Three cable runs leave the kiosk's rolling counter for the freezer bay behind it. Please design the plate that grips them, so that no pull reaches the terminals.

- It joins the inner face of a 40 mm square steel post, part of a welded and coated frame. Take that face as datum; the cables run past it, front to back, 375 above the floor.
- It takes one M32 and two M20 cable glands. Their nuts measure 43 and 29 across corners and need a spanner. The gland threads are 8 long and the nuts 4 thick.
- The cables hang in loops that outlast the counter's travel. Allow for a careless tug of 50 N along any cable.
- Sheltered, but outdoor air. 30 a year.

The plate stands out from the post like a flag, so the cables cross it squarely. It is laser-cut from 2 mm S235, the same steel as the frame, welded to the post by one edge and coated with it.

It is 160 long and 80 high. The M32 hole lies 128 from the post and the M20 holes 78 and 36, all on the middle line. That leaves about 13 between the nuts' corners, room for a thin spanner. Each hole is 0.4 over its thread. With 2 mm of sheet and a 4 mm nut, the 8 mm gland thread reaches right through the nut.

The worst tug is at the outer gland: 50 N x 128 / (80 x 2² / 6) = 120 MPa at the weld, half of the steel's yield. The free corners have 6 mm radii.

The part in build123d (millimetres):

```python
"""Gland plate. Grips the cables that go over to the freezer bay.
It is drawn where it stands in the kiosk: the origin is on the floor under the counter's front left corner, x runs to the right, y to the back and z up. The post's face is x = 1528."""

import math
from build123d import *

ADD = Mode.ADD
CUT = Mode.SUBTRACT
X = Vector(1, 0, 0)
Y = Vector(0, 1, 0)
FROM_BASE = (Align.CENTER, Align.CENTER, Align.MIN)
WIDTH = 1570
COUNTER_D = 890
T = 2  # all panels
TUBE = 40
EDGE = T + TUBE / 2  # from a panel's face to the middle of the tube behind it
IN = T + TUBE


def facing(at, way, x=None):
    """A place whose z points along way."""
    return Location(Plane(at, x_dir=x or (Y if abs(Vector(way).X) > 0.9 else X), z_dir=way))


def holes(d, places, depth, above=0, mode=CUT):
    """A hole under each place, the way a screw's shank points; above opens it upward too."""
    with Locations(*[place * Pos(0, 0, -depth) for place in places]):
        Cylinder(d / 2, depth + above, align=FROM_BASE, mode=mode)


def outline(corners):
    """The face inside corners (x, y) or (x, y, radius)."""
    points, path = [Vector(c[0], c[1]) for c in corners], []
    for k, corner in enumerate(corners):
        p, r = points[k], corner[2] if len(corner) > 2 else 0
        a, b = (points[k - 1] - p).normalized(), (points[(k + 1) % len(points)] - p).normalized()
        half = math.radians(a.get_angle(b)) / 2
        path.append((p + a * (r / math.tan(half)), p + (a + b).normalized() * (r / math.sin(half) - r), p + b * (r / math.tan(half))) if r else (p,))
    edges = []
    for here, following in zip(path, path[1:] + path[:1]):
        if len(here) == 3:
            edges.append(Edge.make_three_point_arc(*here))
        if (following[0] - here[-1]).length > 1e-6:
            edges.append(Edge.make_line(here[-1], following[0]))
    return Face(Wire(edges))


def slab(plane, corners, thickness, mode=ADD, taper=0):
    """An outline on a plane, extruded along the plane's normal."""
    extrude(plane * outline(corners), thickness, dir=plane.z_dir, taper=taper, mode=mode)


def side_plane(y):
    """Seen from the front: its x is x, its y is z, and it extrudes from y toward -y."""
    return Plane((0, y, 0), x_dir=X, z_dir=-Y)


GLAND_Z = 375
GLANDS = [(thread, facing((x, COUNTER_D - EDGE, GLAND_Z), Y)) for thread, x in ((32, 1400), (20, 1450), (20, 1492))]  # small leads, mains, freezer

with BuildPart() as plate:
    slab(side_plane(COUNTER_D - EDGE), [(1368, GLAND_Z - 40, 6), (WIDTH - IN, GLAND_Z - 40), (WIDTH - IN, GLAND_Z + 40), (1368, GLAND_Z + 40, 6)], T)
    for thread, place in GLANDS:
        holes(thread + 0.4, [place], T)

result = plate.part
```
